The table carries the tool on a covered linear axis: 50 kg with its centre up to 100 mm off to any side, and 2,070 N of peak push. Heights are from the body's underside, other places from the table's middle. It bolts to a saddle at height 55, with M6 threads at (±19, ±13) and dowels at (29, −13) and (−29, 13), and must reach up through a slot 47 wide between covers 60.5 high. A steel band 62 wide closes that slot and has to pass through the table, up to 74.3 high, round four rollers 63.2 long on 6 mm axles: two at ±42.9, two at ±76.1 along, all about 67 high. A sheet hood 120 wide outside, its top at 79, covers everything but the tool face at 80; two M3 screws on each side hold it to the table, at ±20 along and 67 high. Tools use M5 at ±35 and ±55 along, ±54 across, and 5 mm dowels at (0, ±54). Grease from one side must reach the saddle at (±10, 0) and (28, 7.3). 600 a year.

The band splits the table: the tool sits outside it and the saddle inside. I make two side beams, 64 apart, joined by a bridge 68 long and 9.5 thick that runs under the band. A neck 42 wide goes down through the slot with 2.5 mm each side.

With 50 kg at 100 mm, one beam carries 695 N. At the neck's edge that bends the bridge with 695 × 33.5 = 23 N m, or 23 MPa on 68 × 9.5, far below what 6061-T6 bears. Milling from both sides suits these pockets at 600 a year, and anodising protects the faces.

Two pads, 130 × 9, rise to 80 through the hood, so the tool never rests on sheet. The axles go through plain 6.2 mm holes across both beams. Grease enters by three M6 threads in one flank, runs along the bridge under the band and turns down through the neck.

The part in CadQuery (millimetres):

```python
"""Table. Two beams with the load pads, joined by a bridge that the band passes over."""

from math import cos, radians, sin, tan
import cadquery as cq

RECESS_Z = 60.1
GUIDE_X = 33
GUIDE_INLET_X = -23
SCREW_Z = 31
NUT_PCD = 38
HOOD_TOP = 79
HOOD_T = 0.8
HOOD_SCREW_X, HOOD_SCREW_Z = 20, 67
PAD_L, PAD_Y, PAD_TOP, PAD_HOLE_Y, PAD_HOLE_X, PAD_THREAD = 130, 50, 80, 54, (-55, -35, 35, 55), 10
DOWEL_D, DOWEL_DEPTH = 5, 8
TABLE_L, TABLE_W, TABLE_Z, TABLE_TOP = 164, 118, 62.5, HOOD_TOP - HOOD_T
TAPER_L, TAPER_W = 5, 1  # beyond the pads the table is narrower, to clear the hood's bends
BRIDGE_L, BRIDGE_TOP, BAND_WAY, BAY_CORNER, NECK_W = 68, 72, 64, 3.4, 42
SADDLE_TOP = 55
FOOT_DOWEL_L = 12
FOOT_DOWEL_SINK = 7
DOWEL_PLAY = 0.03
FOOT_DOWEL_ROOM = FOOT_DOWEL_L - FOOT_DOWEL_SINK + 1
NIPPLE_Z = (TABLE_Z + BRIDGE_TOP) / 2
NIPPLE_THREAD = 8
GALLERY_Z = 50.5
DUCT_D = 3.3
DUCT_PAST = 1.8
NUT_PORT_ANGLE = 22.5
BAND_T = 0.15
WAVE_X, WAVE_RISE, WAVE_ANGLE, WAVE_R = 74.5, 14, 25, 50
WAVE_RUN = WAVE_RISE / tan(radians(WAVE_ANGLE))
ROLLER_D = 12
AXLE_HOLE = 6.2
PITCH = {3: 0.5, 4: 0.7, 5: 0.8, 6: 1}
CLEAR = {3: 3.4, 4: 4.5, 5: 5.5, 6: 6.6}
COUNTERBORE = {4: 8, 5: 9.5, 6: 10.5}
SUNK_THREAD = {3: (8, 16), 4: (7, 16)}  # from, to: the hood's screws stretch over a free length, and so keep their preload


def corners(a, b, about=(0, 0)):
    """The four corners of a rectangle that reaches a and b to each side."""
    return [(about[0] + i * a, about[1] + j * b) for i, j in ((-1, -1), (1, -1), (1, 1), (-1, 1))]


TABLE_BOLTS = corners(19, 13)
FOOT_DOWELS = corners(29, 13)[1::2]
NUT_INLET = (NUT_PCD / 2 * sin(radians(NUT_PORT_ANGLE)), NUT_PCD / 2 * cos(radians(NUT_PORT_ANGLE)))
NUT_DUCT, NUT_FEED_X = (NUT_INLET[0], SCREW_Z + NUT_INLET[1]), 28
GALLERIES = [(s * (GUIDE_X + GUIDE_INLET_X), GALLERY_Z) for s in (-1, 1)]
FOOT_FEEDS = [(x, 0) for x, _ in GALLERIES] + [(NUT_FEED_X, NUT_DUCT[0])]
PAD_HOLES = [(s * x, s * PAD_HOLE_Y) for s in (1, -1) for x in PAD_HOLE_X]
DOWEL_HOLES = [(0, s * PAD_HOLE_Y) for s in (-1, 1)]


def roller_places():
    """x and z of the two lifting and the two pressing rollers; each touches the middle of a bend in the band."""
    half = radians(WAVE_ANGLE / 2)
    off = (WAVE_R + BAND_T / 2) / cos(half) - WAVE_R + ROLLER_D / 2
    dx, dz, z = off * sin(half), off * cos(half), RECESS_Z + BAND_T / 2
    lifting = [(s * (WAVE_X - WAVE_RUN - dx), z + WAVE_RISE - dz) for s in (-1, 1)]
    return lifting + [(s * (WAVE_X + dx), z + dz) for s in (-1, 1)]


ROLLERS = roller_places()


def facing_y(y, way):
    """A face at y that looks along way; its own x and y are along the body and up."""
    return cq.Plane(origin=(0, y, 0), xDir=(-way, 0, 0), normal=(0, way, 0))


def level(z):
    return cq.Plane(origin=(0, 0, z), xDir=(1, 0, 0), normal=(0, 0, 1))


def underside(z):
    return cq.Plane(origin=(0, 0, z), xDir=(1, 0, 0), normal=(0, 0, -1))


def from_below(places):
    return [(x, -y) for x, y in places]


def holes(body, face, places, d, depth):
    return body.cut(cq.Workplane(face).pushPoints(places).circle(d / 2).extrude(-depth))


def pointed_holes(body, face, places, d, depth):
    profile = [(0, 0), (d / 2, 0), (d / 2, -depth), (0, -depth - 0.3 * d)]
    drill = cq.Workplane("XZ").polyline(profile).close().revolve().val()
    return body.cut(cq.Workplane(face).pushPoints(places).eachpoint(lambda loc: drill.moved(loc), True))


def blind_threads(body, face, places, size, depth):
    body = holes(body, face, places, size, depth)
    return holes(body, face, places, size - PITCH[size], depth + 3 * PITCH[size])


def sunk_threads(body, face, places, size):
    """Blind threads that begin at the bottom of a clearance hole."""
    start, end = SUNK_THREAD[size]
    body = blind_threads(body, face, places, size, end)
    return pointed_holes(body, face, places, CLEAR[size], start)


def dowel_holes(body, face, places, d, depth):
    body = holes(body, face, places, d, depth)
    return holes(body, face, places, round(d - 0.2, 1), depth + 1)


def slab(length, width, z0, z1):
    return cq.Workplane("XY", origin=(0, 0, z0)).box(length, width, z1 - z0, centered=(True, True, False))


def table_outline():
    y = TABLE_W / 2
    flank = [(PAD_L / 2 - TAPER_L, y), (PAD_L / 2, y - TAPER_W), (TABLE_L / 2, y - TAPER_W)]
    end = [(a, -b) for a, b in flank] + flank[::-1]
    return cq.Workplane("XY").polyline(end + [(-a, -b) for a, b in end]).close()


foot, far_side = underside(SADDLE_TOP), facing_y(TABLE_W / 2, 1)
table = (
    slab(TABLE_L, TABLE_W, TABLE_Z, TABLE_TOP)
    .union(slab(PAD_L, TABLE_W, TABLE_TOP, PAD_TOP))
    .intersect(table_outline().extrude(PAD_TOP))
    .cut(slab(PAD_L, 2 * PAD_Y, TABLE_TOP, PAD_TOP))
    .cut(slab(TABLE_L, BAND_WAY, TABLE_Z, TABLE_TOP))
    .union(slab(BRIDGE_L, BAND_WAY, TABLE_Z, BRIDGE_TOP))
)
roots = table.edges("|Z").filter(lambda e: abs(e.Center().x) < BRIDGE_L / 2 + 1)
table = roots.fillet(BAY_CORNER).union(slab(BRIDGE_L, NECK_W, SADDLE_TOP, TABLE_Z))
table = holes(table, level(BRIDGE_TOP), TABLE_BOLTS, CLEAR[6], BRIDGE_TOP - SADDLE_TOP)
table = holes(table, level(BRIDGE_TOP), TABLE_BOLTS, COUNTERBORE[6], BRIDGE_TOP - TABLE_Z)
table = dowel_holes(table, foot, from_below(FOOT_DOWELS), DOWEL_D + DOWEL_PLAY, FOOT_DOWEL_ROOM)
table = blind_threads(table, level(PAD_TOP), PAD_HOLES, 5, PAD_THREAD)
table = dowel_holes(table, level(PAD_TOP), DOWEL_HOLES, DOWEL_D, DOWEL_DEPTH)  # H7 for ISO 2338 pins
for way in (-1, 1):
    side = facing_y(way * TABLE_W / 2, way)
    table = holes(table, side, ROLLERS, AXLE_HOLE, (TABLE_W - BAND_WAY) / 2)
    table = sunk_threads(table, side, [(-HOOD_SCREW_X, HOOD_SCREW_Z), (HOOD_SCREW_X, HOOD_SCREW_Z)], 3)

# Grease ways: from each nipple along the bridge, under the band, and down the neck
for x, y in FOOT_FEEDS:
    table = holes(table, far_side, [(-x, NIPPLE_Z)], 6, NIPPLE_THREAD)
    table = pointed_holes(table, far_side, [(-x, NIPPLE_Z)], 6 - PITCH[6], TABLE_W / 2 - y + DUCT_PAST)
table = holes(table, foot, from_below(FOOT_FEEDS), DUCT_D, NIPPLE_Z - SADDLE_TOP)

result = table
```
